This is the beam of a force-compensating balance: the load pulls its short end down, and a coil holds the long end. Lengths are from the pivot, heights from the beam's middle, in mm.

- Pull strip: flat end face at -8, one M2.5 screw at mid-height. A window 11 wide surrounds this end and reaches 5 above the middle.
- Pivot bar: stands from 0 to +5.5, slotted 7.8 wide for the beam. Its M2.5 threads lie at ±7 across, at mid-height.
- Coil: hangs at +44 from a hub 7 in diameter, by an M2.5 screw from above.
- A fixed lid lies 4.5 below the middle, round the coil.
- Stop: a fixed window 4.6 wide and 5.4 high at +76 to +77 must allow 0.2 of movement up and down.
- Slit vane: screwed on one side at +84.
- Overload: 14.5 N at the strip, with the far end on its stop.
- At most 12 g; not magnetic. 3,000 a year.

Strength hardly matters here. At overload the short end sees 14.5 x 13.5 = 196 N mm where it leaves the shoulder, which is under 5 MPa in a 7 x 6 mm section. The M2.5 screws set the thickness instead, and 6 mm leaves metal round their holes. In 6061 aluminium the lever weighs about 10 g and the magnet does not pull it.

I mill it from a cut blank, so that the end face and the shoulder come from one set-up and the short arm keeps its 8 mm.

The nose is 7 mm wide and passes through the pivot bar's slot. Behind it a shoulder, 21 mm wide and 5 mm thick, bolts to the bar. The beam is then 6 mm wide, with a round pad of 8 mm over the coil's hub.

The last 14 mm are milled down to 4 x 5 mm. In the stop's window that leaves 0.2 mm above and below and 0.3 mm at each side.

The model, in build123d:

```python
"""Lever. The pivot is at y = 14, with the coil toward +y; the beam's underside is at z = 0 and its middle at z = 3.
LEVER_Z and LEVER_MID are heights in the assembled weighing cell and do not shift the part here."""

from math import radians, tan
from build123d import *

COUPLING_Y = 6
PIVOT_Y = 14
COIL_Y = 58
TAIL_Y = 102
LEVER_Z = 34
LEVER_T = 6
BEAM_X = 3
NOSE_X = 3.5
TAIL_X, TAIL_T, TAIL_FROM = 2, 5, 88
LEVER_MID = LEVER_Z + LEVER_T / 2
PIVOT_BAR_T, SHOULDER_X, SHOULDER_T = 5.5, 10.5, 5
SHOULDER_Y, BAR_SCREWS = PIVOT_Y + PIVOT_BAR_T, [(s * 7, LEVER_MID) for s in (-1, 1)]
VANE_Y = 98
HUB_D = 7
ON_END = (Align.CENTER, Align.CENTER, Align.MIN)
CUT = Mode.SUBTRACT


def pad(x0, x1, y0, y1, z0, z1, draft=0.0, mode=Mode.ADD, r=0.0, plane=Plane.XY):
    """A block or pocket that narrows by its draft from z0 to z1."""
    with BuildSketch(plane.offset(z0)) as base:
        with Locations(((x0 + x1) / 2, (y0 + y1) / 2)):
            RectangleRounded(abs(x1 - x0), abs(y1 - y0), r) if r else Rectangle(abs(x1 - x0), abs(y1 - y0))
    return extrude(base.sketch, z1 - z0, taper=draft, mode=mode)


def pins(places, d, z0, z1, draft=0.0, mode=Mode.ADD, plane=Plane.XY):
    """Round bosses or holes that narrow by their draft from z0 to z1."""
    tip, start = d / 2 - abs(z1 - z0) * tan(radians(draft)), plane.offset(z0)
    turn = (0, 0, 0) if z1 > z0 else (180, 0, 0)
    with Locations(*[start * Pos(x, y) for x, y in places]):
        if draft:
            Cone(d / 2, tip, abs(z1 - z0), rotation=turn, align=ON_END, mode=mode)
        else:
            Cylinder(d / 2, abs(z1 - z0), rotation=turn, align=ON_END, mode=mode)


def tapped(places, d, pitch, z0, z1, plane=Plane.XY):
    """Blind threads from z0 to z1, drilled three pitches deeper."""
    pins(places, d, z0, z1, mode=CUT, plane=plane)
    pins(places, d - pitch, z0, z1 + 3 * pitch * (1 if z1 > z0 else -1), mode=CUT, plane=plane)


def both_sides(half):
    return [*half, *[(-x, y) for x, y in reversed(half)]]


def facing(y):
    """The upright plane at y: its x and y are the piece's x and z, and it looks toward -y."""
    return Plane.XZ.offset(-y)


def lever_plan(stock=0.0):
    nose, seat, back = COUPLING_Y - stock, SHOULDER_Y - stock, SHOULDER_Y + SHOULDER_T
    with BuildSketch() as plan:
        Polygon(*both_sides([(NOSE_X, nose), (NOSE_X, seat), (SHOULDER_X, seat), (SHOULDER_X, back), (BEAM_X, back), (BEAM_X, TAIL_Y)]), align=None)
        fillet(plan.vertices().filter_by(lambda v: v.Y == back and abs(v.X) == BEAM_X), 1)
        with Locations((0, COIL_Y)):
            Circle(HUB_D / 2 + 0.5)
    return plan.sketch


middle = LEVER_T / 2
with BuildPart() as lever:
    extrude(lever_plan(), LEVER_T, dir=(0, 0, 1))
    split(bisect_by=facing(TAIL_FROM))
    pad(-TAIL_X, TAIL_X, TAIL_FROM, TAIL_Y, middle - TAIL_T / 2, middle + TAIL_T / 2)
    pins([(0, COIL_Y)], 2.9, 0, LEVER_T, mode=CUT)
    pins([(x, middle) for x, _ in BAR_SCREWS], 2.9, 0, -SHOULDER_T, mode=CUT, plane=facing(SHOULDER_Y))
    tapped([(0, middle)], 2.5, 0.45, 0, -5.5, facing(COUPLING_Y))
    pins([(VANE_Y, middle)], 2.5, -TAIL_X, TAIL_X, mode=CUT, plane=Plane.YZ)

result = lever.part
```
